Design the cover round our ceiling vehicle's deck. It is lowered from above; the running gear is then lowered on two kingpins, which stand up through its open top. x from the middle (nose negative), y across, z from the feet.

- Two lower covers end at z 598.5. Continue their outline: (−406, −166), (−268, −210), (260, −210), (480, −127), (480, 151), (248, 240), (−244, 240), (−406, 188); radii 65 mm at the ends, 45 mm at the sides.
- Leg edges at y −206 and 236 have M4 threads at x ±233, z 630.
- Near side: a service panel, x −219 to 246, reaches z 700. Behind it a barcode reader looks up at x 3, y −201 to −191.
- Far side: controller arms pass the wall within x ±190, up to z 663. A hood 486 mm wide, up to z 667, hides them.
- A contactor reaches y 223, z 705.
- Rail treads: z 720.

Flame-retardant, wipeable; 300 a year, no injection moulding.

A ring 886 × 450 mm and 100 mm high, at 300 a year, suits vacuum forming in a hollow tool: 3 mm ABS V0, with walls that lean in by 1° toward the top.

The top is cut out and leaves a rim mostly about 14 mm wide, which stiffens the walls below it. On the far side the opening runs to y 224, because the contactor stands higher than the rim and reaches y 223.

The near wall is cut away from z 640 up, 1 mm wider than the service panel at each end. A full rim there would cover part of the barcode reader's view. The 40 mm band below still joins both ends of the ring.

The far wall has a gap from x −205 to 205, up to z 666 and open at the bottom, so the cover can drop over the controller's arms. The hood hides its edges.

Four 6.2 mm holes take sleeves, which keep the screws' clamping off the plastic. The rear far corner steps down to z 660, and the rim has one 19 mm hole.

The model, in CadQuery:

```python
"""Upper cover."""

import math
import cadquery as cq

WASHER = {3: (3.2, 7, 0.5), 4: (4.3, 9, 0.8), 6: (6.4, 12, 1.6)}  # bore, outside, thick
SLEEVE_HOLE = {3: 4.6, 4: 6.2, 5: 7.1}
LEG_X = 228
LEG_T = 10
LEG_MID = LEG_X + LEG_T / 2
LEG_NEAR, LEG_FAR = -206, 236
WALL = 3
COVER_PLAY = 1
RIM_Z = 700
SEAM_Z = 600
DRAFT = 1  # degrees, to leave the hollow tool
LEAN = math.tan(math.radians(DRAFT))
BODY_FRONT, BODY_REAR, BODY_NEAR, BODY_FAR = -406, 480, LEG_NEAR - WALL - COVER_PLAY, LEG_FAR + WALL + COVER_PLAY
BODY_OUTLINE = [(BODY_FRONT, -166, 65), (-268, BODY_NEAR, 45), (260, BODY_NEAR, 45), (BODY_REAR, -127, 65),
                (BODY_REAR, 151, 65), (248, BODY_FAR, 45), (-244, BODY_FAR, 45), (BODY_FRONT, 188, 65)]
RIM_OPENING = [(-391, -155, 50), (-266, -195, 30), (257, -195, 30), (465, -117, 50), (465, 140, 50), (338, 189, 20),
               (232, 189, 20), (194, 224, 25), (-242, 224, 30), (-391, 177, 50)]
LEDGE, RIM_HOLE = (258, 204, 660), (223, 220)
UPPER_COVER_SCREW_Z = 630
PANEL_X = (-219, 246)
LID_TOP = 670
POD_TOP = LID_TOP - WALL


def outline(points):
    """A sketch through corners (x, y, radius)."""
    sketch = cq.Sketch().polygon([p[:2] for p in points + points[:1]])
    for x, y, radius in points:
        sketch.reset().vertices(cq.selectors.NearestToPointSelector((x, y, 0))).fillet(radius)
    return sketch.reset()


def inset(points, by):
    """The convex line through the corners, moved to its left; radii follow."""
    spots, moved = [cq.Vector(x, y) for x, y, _ in points], []
    for k, here in enumerate(spots):
        come = (here - spots[k - 1]).normalized()
        go = (spots[(k + 1) % len(spots)] - here).normalized()
        corner = here + cq.Vector(0, 0, 1).cross(come + go) * (by / (1 + come.dot(go)))
        moved.append((corner.x, corner.y, points[k][2] - by))
    return moved


def upper_body(wall):
    """The upper cover's outside, or with its wall the room in it. z = 0 is the seam."""
    x, y, z = LEDGE
    step = (
        cq.Workplane(origin=((x + BODY_REAR) / 2, (y + 2 * BODY_FAR) / 2, z - SEAM_Z - wall))
        .placeSketch(
            cq.Sketch()
            .rect(BODY_REAR - x + 2 * wall, 2 * BODY_FAR - y + 2 * wall)
            .vertices()
            .fillet(8 + wall)
            .reset()
        )
        .extrude(RIM_Z - SEAM_Z, taper=-DRAFT)
        .edges("<Z")
        .fillet(6 + wall)
    )

    # The outline holds at the lower edge of the sleeves' flanges, which are as wide as washers
    level = UPPER_COVER_SCREW_Z - WASHER[4][1] / 2 - SEAM_Z
    body = (
        cq.Workplane()
        .placeSketch(outline(inset(BODY_OUTLINE, wall - level * LEAN)))
        .extrude(RIM_Z - SEAM_Z - wall, taper=DRAFT)
    )
    sides = cq.Compound.makeCompound(body.faces("not |Z").vals())

    def between_side_and_step(edge):
        middle = cq.Vertex.makeVertex(*edge.positionAt(0.5).toTuple())
        return all(shape.distance(middle) < 0.01 for shape in (sides, step.val()))

    return (
        body.cut(step)
        .edges()
        .filter(between_side_and_step)
        .fillet(10 - wall)
        .edges(">Z")
        .fillet(5 - wall)
    )


top, outside, room = RIM_Z - SEAM_Z, upper_body(0), upper_body(WALL)

rim_opening = cq.Workplane(origin=(0, 0, top - WALL)).placeSketch(outline(RIM_OPENING)).extrude(WALL)
rim_hole = cq.Workplane(origin=(0, 0, top - WALL)).moveTo(*RIM_HOLE).circle(19 / 2).extrude(WALL)
panel_opening = (
    cq.Workplane(origin=(0, 0, 40))
    .moveTo(sum(PANEL_X) / 2, BODY_NEAR)
    .rect(PANEL_X[1] - PANEL_X[0] + 2, 40)
    .extrude(top - 40)
)
pod_top = POD_TOP - SEAM_Z - 1
pod_opening = (
    cq.Workplane(origin=(0, BODY_FAR, (pod_top - 10) / 2))
    .box(2 * 205, 4 * WALL, pod_top + 10)
    .edges("|Y")
    .fillet(6.5)
)
screw_z = UPPER_COVER_SCREW_Z - SEAM_Z
screw_holes = (
    cq.Workplane("XZ")
    .pushPoints([(-LEG_MID, screw_z), (LEG_MID, screw_z)])
    .circle(SLEEVE_HOLE[4] / 2)
    .extrude(2 * BODY_FAR, both=True)
)

result = (
    outside.cut(room)
    .cut(rim_opening)
    .cut(rim_hole)
    .cut(panel_opening)
    .cut(pod_opening)
    .cut(screw_holes)
)
```
